To reopen a pair of surgical pliers after each bite, this spring sits inside one handle and presses on a matching spring from the other, meeting it on the centre line 16 mm behind the handle pivot. Measured from that pivot, the handle's inner face runs straight at 29° for 59.5 mm, bows at 42 mm radius to a 5 mm flat leaning 7°, where an M2.5 pan head screw sits at (69.8, 34.1), and curves on at 80 mm radius; the other spring ends in a tongue 2 mm wide that reaches 3.5 mm past the meeting point and must not slip off sideways. Each handle closes by 11.5°, the pair should still press when open yet need no more than 10 N at the grip, 76 mm behind the pivot, and 3,000 a year must withstand steam at 134 °C.

A leaf that follows the handle's bow needs only one screw, because the curve stops it turning. I use 420 stainless strip, 1.2 mm thick and 5.5 mm wide, laser cut because a die does not pay for 3,000, then rolled and tempered to about 47 HRC.

From the bow, a knee of 30 mm radius turns the leaf to 38°, and a straight arm of 39.5 mm reaches the centre line. There it ends in two prongs, 3.5 mm long, with a 2.5 mm notch between them. The other spring's tongue lies in the notch with 0.25 mm free on each side.

The shape given is the fitted one; the knee is formed 4° further, so the leaf presses even with the handles open. I estimate 3.4 N at the grip open and 5.7 N shut, with about 930 MPa in the strip against a yield near 1,250 MPa; both are to be tested. The screw hole is 2.7 mm, and the tail tapers to a rounded point.

CAD program (FreeCAD, mm):

```python
"""Fork spring."""

from math import cos, radians, sin

import FreeCAD as App
import Part
from FreeCAD import Vector

SPREAD = 29
STRAIGHT = 59.5
BOW_R = 42
SEAT_A = 7
SEAT_L = 5
TAIL_R = 80
LEAF_T, LEAF_W, LEAF_A, LEAF_TAIL_A, LEAF_TAPER, LEAF_END = 1.2, 5.5, 38, 12, 14, 1.1
LEAF_REST, KNEE_R = 2, 30  # a leaf rests on the straight of its handle, and leaves it by a knee
PRONG_L, PRONG_R, LEAF_TONGUE_W, NOTCH_W = 3.5, 0.5, 2, 2.5
SPRING_HOLE = 2.7


def polar(length, angle):
    return Vector(length * cos(radians(angle)), length * sin(radians(angle)), 0)


BOW_CENTRE = polar(STRAIGHT, SPREAD) + polar(BOW_R, SPREAD - 90)
SEAT_START = BOW_CENTRE + polar(BOW_R, SEAT_A + 90)
SEAT_END = SEAT_START + polar(SEAT_L, SEAT_A)
SEAT = (SEAT_START + SEAT_END) * 0.5
TAIL_CENTRE = SEAT_END + polar(TAIL_R, SEAT_A - 90)
KNEE_CENTRE = polar(STRAIGHT - LEAF_REST, SPREAD) + polar(KNEE_R, SPREAD - 90)
LEAF_ROOT = KNEE_CENTRE + polar(KNEE_R - LEAF_T, LEAF_A + 90)
LEAF_L = LEAF_ROOT.y / sin(radians(LEAF_A))
CROSSING = LEAF_ROOT - polar(LEAF_L, LEAF_A)  # the two leaves bear on each other here
LEAF_TIP = App.Placement(
    CROSSING,
    App.Rotation(polar(-1, LEAF_A), Vector(0, 0, 1), polar(1, LEAF_A + 90), "ZXY"),
)


def tangent_arc(start, tangent, end):
    """An arc from start to end that sets off along the unit vector tangent."""
    chord = end - start
    to_middle = tangent + chord * (1 / chord.Length)
    middle = start + to_middle * (chord.Length**2 / 2 / chord.dot(to_middle))
    return Part.Arc(start, middle, end).toShape()


def leaf_side(gap):
    """The corners of one side of the leaf, from the end of its tail to the end of its arm."""
    knee_end = KNEE_CENTRE + polar(KNEE_R - gap, LEAF_A + 90)
    return (
        TAIL_CENTRE + polar(TAIL_R - gap, SEAT_A + 90 - LEAF_TAIL_A),
        TAIL_CENTRE + polar(TAIL_R - gap, SEAT_A + 90),
        BOW_CENTRE + polar(BOW_R - gap, SEAT_A + 90),
        BOW_CENTRE + polar(BOW_R - gap, SPREAD + 90),
        KNEE_CENTRE + polar(KNEE_R - gap, SPREAD + 90),
        knee_end,
        knee_end - polar(LEAF_L, LEAF_A),
    )


def leaf_tail(start, end):
    """A leaf's width from start to end, where it tapers to a rounded point."""
    corner = Vector(start, 0, LEAF_W / 2)
    shoulder = Vector(end - LEAF_TAPER, 0, LEAF_W / 2)
    neck = Vector(end - LEAF_END, 0, LEAF_END)
    taper = tangent_arc(shoulder, Vector(1, 0, 0), neck)
    half = [
        Part.makeLine(Vector(start, 0, 0), corner),
        Part.makeLine(corner, shoulder),
        taper,
        tangent_arc(neck, taper.tangentAt(taper.LastParameter), Vector(end, 0, 0)),
    ]
    other_half = [edge.mirror(Vector(0, 0, 0), Vector(0, 0, 1)) for edge in reversed(half)]
    return Part.Face(Part.Wire(half + other_half))


def leaf_tip(fork):
    """What reaches past the crossing: two prongs, or the tongue that lies between them."""
    width = LEAF_W if fork else LEAF_TONGUE_W
    tip = Part.makeBox(PRONG_L, width, LEAF_T, Vector(0, -width / 2, 0))
    if fork:
        tip = tip.cut(Part.makeBox(PRONG_L, NOTCH_W, LEAF_T, Vector(0, -NOTCH_W / 2, 0)))
    corners = [
        edge
        for edge in tip.Edges
        if abs(edge.CenterOfMass.x - PRONG_L) < 1e-6 and abs(edge.CenterOfMass.z - LEAF_T / 2) < 1e-6
    ]
    return tip.makeFillet(PRONG_R, corners)


fork = True

tail_out, seat_end_out, seat_out, bow_out, rest_out, knee_out, arm_out = leaf_side(0)
tail_in, seat_end_in, seat_in, bow_in, rest_in, knee_in, arm_in = leaf_side(LEAF_T)

profile = Part.Wire([
    Part.makeLine(seat_end_out, seat_out),
    tangent_arc(seat_out, polar(-1, SEAT_A), bow_out),
    Part.makeLine(bow_out, rest_out),
    tangent_arc(rest_out, polar(-1, SPREAD), knee_out),
    Part.makeLine(knee_out, arm_out),
    Part.makeLine(arm_out, arm_in),
    Part.makeLine(arm_in, knee_in),
    tangent_arc(knee_in, polar(1, LEAF_A), rest_in),
    Part.makeLine(rest_in, bow_in),
    tangent_arc(bow_in, polar(1, SPREAD), seat_in),
    Part.makeLine(seat_in, seat_end_in),
    tangent_arc(seat_end_in, polar(1, SEAT_A), tail_in),
    Part.makeLine(tail_in, tail_out),
    tangent_arc(tail_out, polar(-1, SEAT_A - LEAF_TAIL_A), seat_end_out),
])
leaf = Part.Face(profile).translated(Vector(0, 0, -LEAF_W)).extrude(Vector(0, 0, 2 * LEAF_W))

width = leaf_tail(0, tail_in.x).translated(Vector(0, -BOW_R, 0)).extrude(Vector(0, 2 * BOW_R, 0))
leaf = leaf.common(width)

tip = leaf_tip(fork)
tip.Placement = LEAF_TIP
leaf = leaf.fuse(tip).removeSplitter()

across = polar(1, SEAT_A - 90)
leaf = leaf.cut(Part.makeCylinder(SPRING_HOLE / 2, 4 * LEAF_T, SEAT - across * (2 * LEAF_T), across))

result = leaf
Part.show(result)
```
